This box ties a 0.4 kg battery and the main circuit board to the back tube of a wearable frame. Datum: the middle of the battery's wearer-side face, which curves at 320 mm radius. The tube's flat (390 mm radius) is centred 4.7 mm behind it and 43.4 mm up, facing forward and 42° down, with M4 nuts 26.2 mm and 15 mm cable grommets 9.8 mm either side, all 2.6 mm up the slope from the flat's middle line. Two battery toes, 14 mm wide at ±24 mm, hook on at the lower edge, 30 mm down; the pack swings in 26° about it. A 10 mm wide hook catches 25 mm up, and a 24 x 7 mm connector enters 9 mm down. Two 5 mm guide pegs on the battery enter at ±24 mm, 14 up, and its foam gasket, 2 mm wide and 1.5 mm thick, runs round hook, connector and toes. The board is 84 x 42 mm, its rear face 8.8 mm in front of the datum, with four screws at ±33 mm, 16 up and 13 down. The wearer's side is closed by a sealed cover with four screws at ±50 mm, 24 up and 19 down; the belt pulls on it with up to 390 N a side. Splashproof, 30,000 a year.

Curved seats, rails and bosses in one sealed box mean a moulding, and the belt's pull asks for glass-filled PA6. It is a tray, 123 x 85 mm, open toward the wearer, so the board goes in from the front and one core forms the inside.

The walls are 2 mm. A nose, 80 mm wide, reaches under the tube, and the wall there is 2.5 mm and follows the tube's flat. Screws into the tube's nuts clamp it, and the broad face takes adhesive.

Two rails of 4.6 mm radius at the lower edge carry the toes. Because they are round about the swing's centre, the pack turns on them, and windows 0.1 mm wider than the toes on each side guide it. The hook catches on the edge of its own window.

Wells for the cover's screws let a driver in from the battery's side. Inside corners are rounded, 1.1 mm between walls and 0.8 mm at bosses.

The model, in CadQuery:

```python
"""Dock. The origin lies 130 mm in front of the brief's datum, at the same height; x points to the wearer's rear, y to the wearer's right, z up."""

from math import asin, cos, degrees, pi, radians, sin, sqrt, tan
import cadquery as cq

HIP_Z = 386
FRAME_TILT, FRAME_OFFSET, FRAME_DEPTH = 42, 7.5, 198  # slope; its plane above the hip axis; hip axis to the middle of the back
BACK_R = 400
OVAL_T = 14
LINER_T = 1.2
TUBE_WALL = 1.8
ARM_END = 33
PLUG_T = 3
DOCK_SCREW_S = ARM_END - PLUG_T - 3.1
WIRE_HOLE_S = 10
WIRE_HOLE_N = 2.6
NUT_N = 2.6
GROMMET_D = 15
PACK_Z = 474
PACK_R = 320
PACK_BACK = 130
RELEASE_PRESS = 7
RELEASE_PIN = (143, 26.4)
RELEASE_ARM_W = 10
PEGS, PEG_D, PEG_END = [(-24, 14), (24, 14)], 5, 124.5
TOE_Y = 24
TOE_W = 14
RAIL_R = 4.6
TOE_PLAY = 0.1
CONTACT_Z = -9
CONTACT_W = 24
CONTACT_H = 7
DOCK_BACK, DOCK_WALL, DOCK_W, DOCK_BOTTOM, DOCK_TOP, NOSE_W, NOSE_BOTTOM = PACK_BACK - 0.3, 2, 124, -31, 55, 80, 32
DOCK_FRONT = 115
DOCK_SCREWS = [(y, z) for y in (-50, 50) for z in (-19, 24)]
WELL_X = 121.4
MAIN_BOARD_X = 121.2
MAIN_SCREWS = [(y, z) for y in (-33, 33) for z in (-13, 16)]
WALL_FILLET, RIB_FILLET, SEAT_FILLET = 1.1, 0.8, 0.5  # between walls; at the roots of ribs and bosses; where another piece lies close


def pos(x, y, z):
    return cq.Location((x, y, z))


def turn(axis, angle):
    return cq.Location((0, 0, 0), axis, angle)


def station(s):
    """On the back's arc, in the frame's plane: x outward, y along the tube."""
    return pos(FRAME_DEPTH - BACK_R, 0, 0) * turn((0, 0, 1), degrees(s / BACK_R)) * pos(BACK_R, 0, 0)


def tube_hole(s, n):
    """On the centre tube's flat, facing forward."""
    return station(s) * pos(-OVAL_T / 2 - LINER_T - TUBE_WALL, 0, n) * turn((0, 1, 0), -90)


FLIP = turn((1, 0, 0), 180)
FRAME_IN_PACK = pos(0, 0, HIP_Z - PACK_Z) * turn((0, 1, 0), -FRAME_TILT) * pos(0, 0, FRAME_OFFSET)
PIVOT = (DOCK_BACK - TOE_Y ** 2 / (2 * PACK_R), DOCK_BOTTOM + 0.5)  # x and z of the dock's lower edge, about which the battery swings in
DOCK_NUTS = [tube_hole(side * DOCK_SCREW_S, NUT_N) for side in (-1, 1)]
WIRE_HOLES = [tube_hole(side * WIRE_HOLE_S, WIRE_HOLE_N) for side in (-1, 1)]


def outline(corners, x):
    """A polygon with rounded corners (y, z, radius), facing rearward at x."""
    spots = [cq.Vector(c[0], c[1], 0) for c in corners]
    wire = cq.Workplane("YZ", origin=(x, 0, 0))
    for k, p in enumerate(spots):
        r = corners[k][2]
        back, on = (spots[k - 1] - p).normalized(), (spots[(k + 1) % len(spots)] - p).normalized()
        half = back.getAngle(on) / 2
        start = p + back * (r / tan(half))
        wire = wire.lineTo(start.x, start.y) if k else wire.moveTo(start.x, start.y)
        if r:
            middle = p + (back + on).normalized() * (r / sin(half) - r)
            end = p + on * (r / tan(half))
            wire = wire.threePointArc((middle.x, middle.y), (end.x, end.y))
    return wire.close()


def oblong(y0, y1, z0, z1, r, x):
    return outline([(y0, z0, r), (y1, z0, r), (y1, z1, r), (y0, z1, r)], x)


def back_to_back(corners):
    return [(-s, h, r) for s, h, r in corners[::-1]]


def cones(r0, r1, height, x, places):
    """Cones that point rearward from x."""
    cone = cq.Solid.makeCone(r0, r1, height)
    return cq.Workplane("YZ", origin=(x, 0, 0)).pushPoints(places).eachpoint(lambda place: cone.moved(place), True)


def behind(x, r=PACK_R):
    """All that lies behind the curved face through x."""
    side = x - r + sqrt(r ** 2 - 130 ** 2)
    return (
        cq.Workplane("XY", origin=(0, 0, -80))
        .moveTo(side, -130)
        .threePointArc((x, 0), (side, 130))
        .lineTo(x + 60, 130)
        .lineTo(x + 60, -130)
        .close()
        .extrude(160)
    )


RELEASE_Z = RELEASE_PIN[1] - 1.2
BASE_WINDOW_TOP = RELEASE_Z + 2.4 + (RELEASE_PIN[0] - PACK_BACK) * tan(radians(RELEASE_PRESS))
HOOK_GASKET, GASKET_RECESS = (2, 1.5), 0.7  # rim, and free thickness


def hook_gasket_outline(grow):
    """Round the windows of hook, contacts and toes."""
    top, hook, toes, bottom = BASE_WINDOW_TOP + grow, RELEASE_ARM_W / 2 + 1 + grow, TOE_Y + TOE_W / 2 + 0.8 + grow, PIVOT[1] + RAIL_R - 1.2 - grow
    half = [(toes, bottom, 0.8 + grow), (toes, -17 + 0.3 * grow, 3 + grow), (hook + 0.3, RELEASE_Z - 1.5 + 0.3 * grow, 3 - grow), (hook, top, 0.8 + grow)]
    return [*half, *back_to_back(half)]


def hook_gasket_groove(depth, play):
    """The groove has a round floor."""
    x = PACK_BACK - 5
    return (
        outline(hook_gasket_outline(HOOK_GASKET[0] + play), x).extrude(6)
        .cut(outline(hook_gasket_outline(-play), x).extrude(6))
        .intersect(behind(PACK_BACK - depth, PACK_R - depth))
        .faces("<X").edges().fillet(play)
        .cut(behind(PACK_BACK))
    )


def over_rail(y, width):
    """The room over a rail, drawn from the pivot and extruded across the battery."""
    low = DOCK_WALL + 0.1
    start = asin(low / RAIL_R)
    middle = (start + pi / 2) / 2
    return (
        cq.Workplane("XZ", origin=(PIVOT[0], y + width / 2, PIVOT[1]))
        .moveTo(2, RAIL_R)
        .lineTo(2, 11.3)
        .lineTo(-8, 11.4)
        .lineTo(-8, low)
        .lineTo(-RAIL_R * cos(start), low)
        .threePointArc((-RAIL_R * cos(middle), RAIL_R * sin(middle)), (0, RAIL_R))
        .close()
        .extrude(width)
    )


def tube_front(gap):
    """All that lies behind a face so far before the centre tube's flat."""
    r = BACK_R - OVAL_T / 2 - LINER_T - TUBE_WALL - gap
    place = FRAME_IN_PACK * pos(FRAME_DEPTH - BACK_R, 0, -60) * turn((0, 0, 1), 180)
    return cq.Workplane(cq.Plane(place)).circle(r + 60).circle(r).extrude(120)


NUT_HEAD = 0.5
DOCK_DRAFT = 0.7
RIM_INSET = 0.3


def dock_rim(x, inset=0):
    inset += RIM_INSET
    half = DOCK_W / 2 - inset
    return oblong(-half, half, DOCK_BOTTOM + inset, DOCK_TOP - inset, 12 - inset, x)


def dock_tray(wall=0):
    return dock_rim(DOCK_FRONT, wall).extrude(20, taper=DOCK_DRAFT).cut(behind(DOCK_BACK - wall))


def dock_nose(wall=0):
    """It reaches under the tube."""
    return oblong(-NOSE_W / 2 + wall, NOSE_W / 2 - wall, NOSE_BOTTOM + wall, DOCK_TOP - 2 - wall, 4 if wall else 3, 120).extrude(22 - wall, taper=1)


def dock_body():
    seam = cq.selectors.BoxSelector((126, -NOSE_W / 2 - 1, NOSE_BOTTOM - 1), (131, NOSE_W / 2 + 1, DOCK_TOP - 1.4), boundingbox=True)
    return dock_tray().union(dock_nose()).edges(seam).fillet(SEAT_FILLET).cut(tube_front(0))


def dock_hollow():
    front = tube_front(1.25 * DOCK_WALL)
    nose = dock_nose(DOCK_WALL).cut(front).faces("%CYLINDER").edges().fillet(WALL_FILLET)
    return (
        dock_tray(DOCK_WALL)
        .cut(front)
        .edges().filter(lambda edge: edge.BoundingBox().xmin > DOCK_FRONT + 1)
        .fillet(WALL_FILLET)
        .union(nose)
    )


def dock_windows():
    x, play = DOCK_BACK - 3, 0.8
    contacts = oblong(-CONTACT_W / 2 - play, CONTACT_W / 2 + play, CONTACT_Z - CONTACT_H / 2 - play, CONTACT_Z + CONTACT_H / 2 + play, 0.8, x).extrude(4)
    hook = oblong(-RELEASE_ARM_W / 2 - 0.3, RELEASE_ARM_W / 2 + 0.3, RELEASE_Z - 0.02, RELEASE_Z + 5.2, 0, x).extrude(4)
    return contacts.union(hook)


def dock_room():
    room = (
        dock_hollow()
        .cut(cones(4.5, 4.7, 9, WELL_X, DOCK_SCREWS))
        .cut(cones(3.9, 4.2, 9, PEG_END - 1.8, PEGS))
        .cut(cones(2.3, 2.5, 8, MAIN_BOARD_X, MAIN_SCREWS))
    )
    # where the bosses stand on the back wall
    back = max(room.faces("%CYLINDER").vals(), key=lambda face: face.Area())
    room = room.newObject([edge for wire in back.innerWires() for edge in wire.Edges()]).fillet(RIB_FILLET)
    width = TOE_W + 2 * TOE_PLAY
    for y in (-TOE_Y, TOE_Y):  # a rail for each of the battery's toes, under a window that guides it sideways
        rail = cq.Workplane("XZ", origin=(PIVOT[0], y + width / 2, PIVOT[1])).circle(RAIL_R).extrude(width)
        room = room.cut(rail).union(over_rail(y, width))
    return room.union(cq.Workplane("YZ", origin=(MAIN_BOARD_X, 0, 0)).pushPoints(MAIN_SCREWS).circle(1.75 / 2).extrude(5.8))


def dock_moulding():
    dock = (
        dock_body()
        .cut(dock_room())
        .cut(dock_windows())
        .cut(hook_gasket_groove(PACK_BACK - DOCK_BACK + GASKET_RECESS, 0.3))  # the battery's gasket is squeezed by a third in here
    )
    for p in DOCK_NUTS:  # it lies on the tube, round the nuts' heads
        dock = dock.cut(cq.Workplane(obj=cq.Solid.makeCone(3.6, 4.8, 1).moved(FRAME_IN_PACK * p * pos(0, 0, NUT_HEAD) * FLIP)))
    return (
        dock
        .cut(cones(3, 3.2, 9, WELL_X + 1.8, DOCK_SCREWS))
        .cut(cq.Workplane("YZ", origin=(WELL_X + 1.8 - 2, 0, 0)).pushPoints(DOCK_SCREWS).circle(3.2 / 2).extrude(4))
        .cut(cones(PEG_D / 2 - 0.35, PEG_D / 2 + 0.25, PACK_BACK - PEG_END, PEG_END - 0.1, PEGS))
    )


dock = dock_moulding()
for places, d in ((DOCK_NUTS, 4.5), (WIRE_HOLES, GROMMET_D + 0.5)):
    for p in places:
        dock = dock.cut(cq.Workplane(cq.Plane(FRAME_IN_PACK * p)).cylinder(6.8, d / 2))

result = dock
```
